The cassette end of a wafer washer has its own base, and two rails, one on each side, carry the upper frame with its stages and cassettes, at most 110 kg together. From a rail's left end, posts stand under it at 0, 560 and 1,290 mm (1,210 mm on the far rail), the last ending at 1,330 mm; a 25 mm square runner lies along the top with M6 screws at 230 and 1,130 mm; and 20 mm high cross ties meet the inner face at both ends. The rail next to the neighbouring frame also holds two docking pins in its outer face, at 465 and 927 mm and 16 mm above the underside, each with a 15.8 mm tail and a 24 mm collar. A harness runs along the lower inner corner of each rail and needs holding at least every 270 mm; 80 rails are needed a year.

This rail is a beam over posts, with the longest gap 690 mm. It is S235 tube, 25 mm wide to match the runner, 40 mm high and 4 mm thick, sawn to 1,330 mm. Half of 110 kg is 540 N; in the middle of that gap it gives 540 × 690/4 = 93,000 N mm. The second pin's hole lies almost there and leaves a section modulus of about 3,590 mm³, so the stress is 26 MPa.

The pins' tails enter 16 mm holes in one wall only, where they are welded. The runner's M6 screws have threads in the top wall.

The two rails face each other, so the inner corner is on opposite sides. At six places there is therefore a 5.5 mm hole in each side and one in the middle of the underside, which serves a cable tie round either corner. That makes one part do for both sides. It is powder coated after welding, with the pins' noses and all threads masked: the pins enter the neighbouring frame with only 0.06 mm of play, which the coat would fill.

CAD program (CadQuery, mm):

```python
"""Indexer rail."""

import cadquery as cq

WIDTH = 1350
FRAME_WALL = 4
FACE, DEPTH = 70, 40  # width of the neighbouring frame's posts, in whose middles the pins lie; height of this rail
POST_XS = (450, 912)
INDEXER_TOP_Z = 775
TIE_HOLE, TIE_SPAN, TIE_EDGE = 5.5, 12, 6.5  # for 4.8 mm cable ties: a hole across; twice its distance from the bundle's middle; that middle from the tube's corner
TUBE = 25
STAGE_X = 20
DOCK_PIN_Z, DOCK_PIN_D = 751, 16
INDEXER_RAIL_TIES = (1220, 1040, 770, 530, 270, 1140)
RUNNER_SCREW_XS, RUNNER_SCREW_D = (250, 1150), 6

LENGTH = WIDTH - STAGE_X
RAIL_Z = INDEXER_TOP_Z - DEPTH
TIE_OFFSET = TIE_EDGE + TIE_SPAN / 2  # a tie hole from the tube's corner

# A sawn length of rectangular tube.
bore = (
    cq.Workplane("XY")
    .box(LENGTH, TUBE - 2 * FRAME_WALL, DEPTH - 2 * FRAME_WALL, centered=False)
    .edges("|X")
    .fillet(FRAME_WALL / 2)
    .translate((0, FRAME_WALL, FRAME_WALL))
)
rail = (
    cq.Workplane("XY")
    .box(LENGTH, TUBE, DEPTH, centered=False)
    .edges("|X")
    .fillet(1.5 * FRAME_WALL)
    .cut(bore)
)

# Tapped holes for the runner screws, in the top wall
runner_holes = (
    cq.Workplane("XY", origin=(0, 0, DEPTH))
    .pushPoints([(x - STAGE_X, TUBE / 2) for x in RUNNER_SCREW_XS])
    .circle(RUNNER_SCREW_D / 2)
    .extrude(-2 * FRAME_WALL)
)

# Dock pin holes, in the front wall
pin_holes = (
    cq.Workplane("XZ")
    .pushPoints([(x + FACE / 2 - STAGE_X, DOCK_PIN_Z - RAIL_Z) for x in POST_XS])
    .circle(DOCK_PIN_D / 2)
    .extrude(-TUBE / 2)
)

# A hole on each side of both lower corners: a cable tie goes in at one, bends inside the tube and comes out at the other.
side_tie_holes = (
    cq.Workplane("XZ")
    .pushPoints([(x - STAGE_X, TIE_OFFSET) for x in INDEXER_RAIL_TIES])
    .circle(TIE_HOLE / 2)
    .extrude(-TUBE)
)
bottom_tie_holes = (
    cq.Workplane("XY")
    .pushPoints([(x - STAGE_X, TUBE - TIE_OFFSET) for x in INDEXER_RAIL_TIES])
    .circle(TIE_HOLE / 2)
    .extrude(2 * FRAME_WALL)
)

result = (
    rail.cut(runner_holes)
    .cut(pin_holes)
    .cut(side_tie_holes)
    .cut(bottom_tie_holes)
)
```
